A waterjet machine weighing 4.1 t empty is moved by lift truck, and this part takes one tine, 150 mm wide and 60 mm thick. Two are used per machine, 240 a year. It lies under the tank floor, whose underside is 150 mm above the ground, and may not come lower than 50 mm. It runs through the front and rear walls, from outer face to outer face over 2,310 mm, in notches 201 mm wide and 100 mm high, and is welded to both walls and to the floor. In service it also holds up the floor between the walls, 2,294 mm apart: 3.1 N/mm of water, plus up to 16 kN from table legs 840 mm from its front end and 13 kN from one at 1,650 mm.

A rectangular hollow section does both jobs, as a pocket for the tine and as a beam for the floor. The notches and the ground clearance allow 200 x 100 mm outside. With a 6 mm wall the inside is 188 x 88 mm, which leaves 19 mm on each side of the tine and 28 mm in height, enough to drive in without lining up exactly.

As a beam it carries about 2 kN m from the water, 8.5 kN m from the legs near the middle and 6 kN m from the rear one. Even if all peaks fell at one place, the section modulus of 117 cm³ keeps the stress near 140 MPa. S235 is enough and welds easily to the tank.

The part is a plain length sawn square at 2,310 mm. It ends flush with the walls' outer faces, so each can be welded along the top and both sides of its notch, which is open below. There are no holes, and both ends stay open.

The model, in CadQuery:

```python
"""Fork tube, drawn where it lies in the machine: z is the height above the ground, and x runs to the rear from a point 90 ahead of the tube's front end."""

import cadquery as cq

TANK_DEPTH = 2400
FLOOR_Z = 150
TOE_X = 90
FORK_TUBE = (200, 100, 6)


def hollow_section(middle, section, start, end):
    """Rectangular hollow section: (width, height, wall), corners 1.5 walls round."""
    (y, z), (w, h, wall) = middle, section
    plane = cq.Workplane("YZ", origin=(start, y, z))
    outside = plane.rect(w, h).extrude(end - start).edges("|X").fillet(1.5 * wall)
    inside = plane.rect(w - 2 * wall, h - 2 * wall).extrude(end - start).edges("|X").fillet(0.5 * wall)
    return outside.cut(inside)


def make_fork_tube():
    return hollow_section((0, FLOOR_Z - FORK_TUBE[1] / 2), FORK_TUBE, TOE_X, TANK_DEPTH)


result = make_fork_tube()
```
